Two facing blades, one on each side of a 6 mm carrier, cut tape in the gap between two steel trays; this is one of them. From the carrier's side to the tray is 3 mm, of which at least 1.5 mm must stay free. Take the cylinder's lower face and its middle line as datum. M3 screws sit 5 mm down at 12 mm either side, and 22 mm down at 2 and 13 mm inboard. At full stroke the tapes lie from 20 mm down, on a lip 11 to 23 mm outboard, to 42 mm down, on the wall at 23 mm. Retracted, the lip is 50 mm down and the blade must clear it. During the cut a suction finger holds the offcut: its block begins 31 mm outboard, and the blade must clear that too. The cylinder pushes with 78 N. Adhesive gets on the edge. 24 are needed a year.

The blade has to cut past 42 mm at the wall, yet stay above 50 mm there when it is retracted. Its edge passes the wall line 48.5 mm down, so it goes 6 mm beyond the lower tape and rests 1.5 mm above the lip.

The edge is raked by 20°, from 51 mm at the outer side to 33 mm at the inner. It therefore slices across the lip tape bit by bit, and doesn't meet its whole width at once. The outer side is 30 mm outboard, 1 mm short of the suction finger's block.

At 1 mm thick it leaves 2 mm to the tray. The 20° bevel is on the carrier's side, so the cutting edge lies in the flat outer face, nearest the tray.

O1 tool steel is laser-cut soft with its four 3.4 mm holes, then hardened, ground and blackened. A sintered PTFE coating would need a cure hot enough to soften the edge, so the blade is kept oiled.

The model, in CadQuery:

```python
"""Main blade. Its raked edge slices the taut tapes close to the end of a tray, and goes on 6 mm past the lower one.
x runs down from the cylinder's lower face, y outboard from its middle line, and z from the flat outer face toward the carrier."""

import math
import cadquery as cq

HOLDER_T = 10
BLADE_SCREW_PITCH = 24
BLADE_T, BLADE_BEVEL, BLADE_HEIGHT, BLADE_YS = 1, 20, 51, (-20, 30)  # y from the middle of the cylinder
BLADE_RAKE = 20
BLADE_SCREWS = [(22, -13), (22, -2)]
CLEARANCE = {3: 3.4, 4: 4.5, 5: 5.5, 6: 6.6, 8: 9}


def polar(r, angle):
    return r * math.cos(math.radians(angle)), r * math.sin(math.radians(angle))


def both(size):
    return -size / 2, size / 2


BLADE_BOLTS = [(HOLDER_T / 2, y) for y in both(BLADE_SCREW_PITCH)]
BLADE_EDGE = [(BLADE_HEIGHT - (BLADE_YS[1] - y) * math.tan(math.radians(BLADE_RAKE)), y) for y in BLADE_YS]


def blade_blank():
    return (
        cq.Workplane("XY")
        .polyline([(0, BLADE_YS[0]), *BLADE_EDGE, (0, BLADE_YS[1])])
        .close()
        .extrude(BLADE_T)
        .cut(
            cq.Workplane("XY")
            .pushPoints(BLADE_BOLTS + BLADE_SCREWS)
            .circle(CLEARANCE[3] / 2)
            .extrude(BLADE_T)
        )
    )


# The bevel rises from the sharp edge on the flat outer face
run, rise = polar(1, BLADE_BEVEL)
bevel = cq.Plane(
    origin=(*BLADE_EDGE[0], 0),
    xDir=(*polar(1, 90 - BLADE_RAKE), 0),
    normal=(*polar(rise, -BLADE_RAKE), run),
)
waste = cq.Workplane(bevel).rect(3 * BLADE_HEIGHT, BLADE_HEIGHT).extrude(2 * BLADE_T)

result = blade_blank().cut(waste)
```
